We need the outer shell of a wall exhaust fan, 20,000 a year. Builders wedge and mortar it into a 310 to 315 mm round opening, and it carries all the rest, 4.2 kg.

Measure depths from the front rim, and angles anticlockwise from the right, seen from the room.

- Three mounting feet, curved to a 150 mm radius, lie against the inside from 134 to 164 deep. Each takes two M5 screws at 149 deep: at 43.5° and 37°, and again 120° and 240° on. The screws' heads, 3.7 mm high, lie outside the shell.
- The wheel inside is 280 mm across. The last part ends 197.5 deep.
- A wire guard has four 4 mm legs at 0, 90, 180 and 270°, their outer faces at radius 149.2. Their flat ends, 7.8 mm wide and 1.6 mm thick, have a 4 mm hole at 31 deep for an M3 screw, driven from inside. The shell must hold the guard up while the screws go in.
- An 8 mm cable leaves at 348°, 155 deep, through a rubber grommet made for a 12 mm hole.

One side sees weather, the other kitchen grease.

The feet fix the bore at 300 mm. In 1 mm DC01 the shell is 302 mm outside and leaves 4 mm a side for beads, screw heads and mortar in the smallest opening. The heads take 3.7 mm of it, so they pass with 0.3 mm to spare. It is rolled from strip, butt welded and powder coated last, against weather and grease.

Its length of 200 mm covers the last part. A narrow lip and two beads, 45 and 178 deep, keep the thin wall round. The beads lie clear of the feet.

For each guard leg a V-shaped loop, 16 mm long, is lanced inward from 9 deep. It leaves 5.5 mm for the 4 mm wire and carries the guard until it is screwed. Behind it a flat seat is embossed 0.8 mm inward, to radius 149.2, where the leg's end lies. A clinch nut needs that flat, since the wall is curved. Its 4.22 mm hole is pierced after embossing, so that forming can't stretch it. The nut is pressed in before the shell is coated, and its thread plugged, since powder would narrow the bare hole. The seam, at 212°, misses loops, feet and the 12 mm cable hole.

The part in FreeCAD (millimetres):

```python
"""Drum."""

import math
import FreeCAD as App
import Part
from FreeCAD import Vector

DRUM_R = 150
DRUM_L, DRUM_T = 200, 1
LIP_W, LIP_L = 2, 3
BEAD_DEPTHS, BEAD_W, BEAD_H, BEAD_R = (45, 178), 14, 2.5, 4
SEAM_ANGLE, SEAM_GAP = 212, 0.1  # degrees; butt welded
LOOP_DEPTH, LOOP_L, LOOP_SLOPE, LOOP_GAP = 9, 16, 30, 5.5  # lanced loops, which the spokes' legs slide under
SEAT_DEPTH, SEAT_D, SEAT_H, SEAT_SLOPE = 31, 7, 0.8, 30  # a flat seat embossed behind each loop; its slope leads the leg up
CLINCH_HOLE = 4.22  # for an M3 self-clinching nut, pierced in each seat once that is formed
CORD_ANGLE, CORD_DEPTH = 348, 155  # the supply tail's way into the wall's conduit
SPOKES = 4
SPOKE_D = 4
BOLT_HOLE = 5.5
ARMS = 3
ARM_ANGLE = 54
ARM_W = 30
ARM_DEPTH = 134
FOOT_BOLTS = (10.5, 17)
FOOT_DEPTH = ARM_DEPTH + ARM_W / 2
GROMMET_HOLE = 12


def tan(degrees):
    return math.tan(math.radians(degrees))


def turned(tool, angle):
    """A tool turned about the drum's axis."""
    return tool.rotated(Vector(0, 0, 0), Vector(0, 0, 1), angle)


def rounded_face(corners):
    """A flat face from (point, radius) corners; a radius of 0 leaves a corner sharp."""
    bends = []
    for i, (point, radius) in enumerate(corners):
        if not radius:
            bends.append((point, None, point))
            continue
        back = (corners[i - 1][0] - point).normalize()
        ahead = (corners[(i + 1) % len(corners)][0] - point).normalize()
        half = back.getAngle(ahead) / 2
        reach = radius / math.tan(half)
        middle = point + (back + ahead).normalize() * (radius / math.sin(half) - radius)
        bends.append((point + back * reach, middle, point + ahead * reach))

    edges = []
    for i, (start, middle, end) in enumerate(bends):
        edges.append(Part.LineSegment(bends[i - 1][2], start).toShape())
        if middle is not None:
            edges.append(Part.Arc(start, middle, end).toShape())
    return Part.Face(Part.Wire(edges))


def loop_shape(lift):
    """The V of a loop on the spoke's side, or lift further toward the axis."""
    radius = SPOKE_D / 2 + lift
    apex, end = DRUM_R - LOOP_GAP + SPOKE_D / 2 - radius / math.cos(math.radians(LOOP_SLOPE)), DRUM_R + 2 * DRUM_T
    half = (end - apex) / tan(LOOP_SLOPE)
    shape = rounded_face([
        (Vector(apex, 0, -LOOP_DEPTH), radius),
        (Vector(end, -half, -LOOP_DEPTH), 0),
        (Vector(end, half, -LOOP_DEPTH), 0),
    ])
    return shape.extrude(Vector(0, 0, -LOOP_L))


def seat_cone(radius):
    """A seat's cone, its flat at this radius and its wide end outward."""
    return Part.makeCone(
        SEAT_D / 2 + DRUM_T / tan(SEAT_SLOPE),
        SEAT_D / 2,
        DRUM_T,
        Vector(radius + DRUM_T, 0, -SEAT_DEPTH),
        Vector(-1, 0, 0),
    )


def wall_hole(diameter, angle, depth):
    """A radial cutter through the wall."""
    cutter = Part.makeCylinder(diameter / 2, 4 * DRUM_T, Vector(DRUM_R - 2 * DRUM_T, 0, -depth), Vector(1, 0, 0))
    return turned(cutter, angle)


def drum_profile():
    lip_slope = math.atan2(LIP_W, LIP_L)
    bead_slope = math.atan2(BEAD_H, BEAD_W / 2)
    outer_r = DRUM_R + DRUM_T
    inner_tip = DRUM_R + BEAD_H
    outer_tip = inner_tip + DRUM_T / math.cos(bead_slope)
    outer_half = BEAD_W / 2 + DRUM_T * math.tan(bead_slope / 2)

    # radius, height and fillet of each corner
    inner = [(DRUM_R + LIP_W, 0, 0), (DRUM_R, -LIP_L, BEAD_R)]
    outer = [
        (DRUM_R + LIP_W + DRUM_T * math.cos(lip_slope), -DRUM_T * math.sin(lip_slope), 0),
        (outer_r, -LIP_L - DRUM_T * math.tan(lip_slope / 2), BEAD_R - DRUM_T),
    ]
    for d in BEAD_DEPTHS:
        inner += [
            (DRUM_R, BEAD_W / 2 - d, BEAD_R),
            (inner_tip, -d, BEAD_R),
            (DRUM_R, -BEAD_W / 2 - d, BEAD_R),
        ]
        outer += [
            (outer_r, outer_half - d, BEAD_R - DRUM_T),
            (outer_tip, -d, BEAD_R + DRUM_T),
            (outer_r, -outer_half - d, BEAD_R - DRUM_T),
        ]
    inner.append((DRUM_R, -DRUM_L, 0))
    outer.append((outer_r, -DRUM_L, 0))

    return rounded_face([(Vector(r, 0, z), fillet) for r, z, fillet in [*inner, *reversed(outer)]])


drum = drum_profile().revolve(Vector(0, 0, 0), Vector(0, 0, 1), 360 - SEAM_GAP)
drum = turned(drum, SEAM_ANGLE + SEAM_GAP / 2)

within_wall = Part.makeCylinder(DRUM_R + DRUM_T / 2, LOOP_L, Vector(0, 0, -LOOP_DEPTH - LOOP_L))
loop = loop_shape(DRUM_T).common(within_wall)
for k in range(SPOKES):
    angle = k * 360 / SPOKES
    drum = drum.fuse(turned(loop, angle)).cut(turned(loop_shape(0), angle))
    drum = drum.fuse(turned(seat_cone(DRUM_R - SEAT_H), angle))
    drum = drum.cut(turned(seat_cone(DRUM_R - SEAT_H + DRUM_T), angle))
    drum = drum.cut(wall_hole(CLINCH_HOLE, angle, SEAT_DEPTH))

for k in range(ARMS):
    for a in FOOT_BOLTS:
        drum = drum.cut(wall_hole(BOLT_HOLE, ARM_ANGLE + k * 360 / ARMS - a, FOOT_DEPTH))

drum = drum.cut(wall_hole(GROMMET_HOLE, CORD_ANGLE, CORD_DEPTH))

result = drum.removeSplitter()
Part.show(result)
```
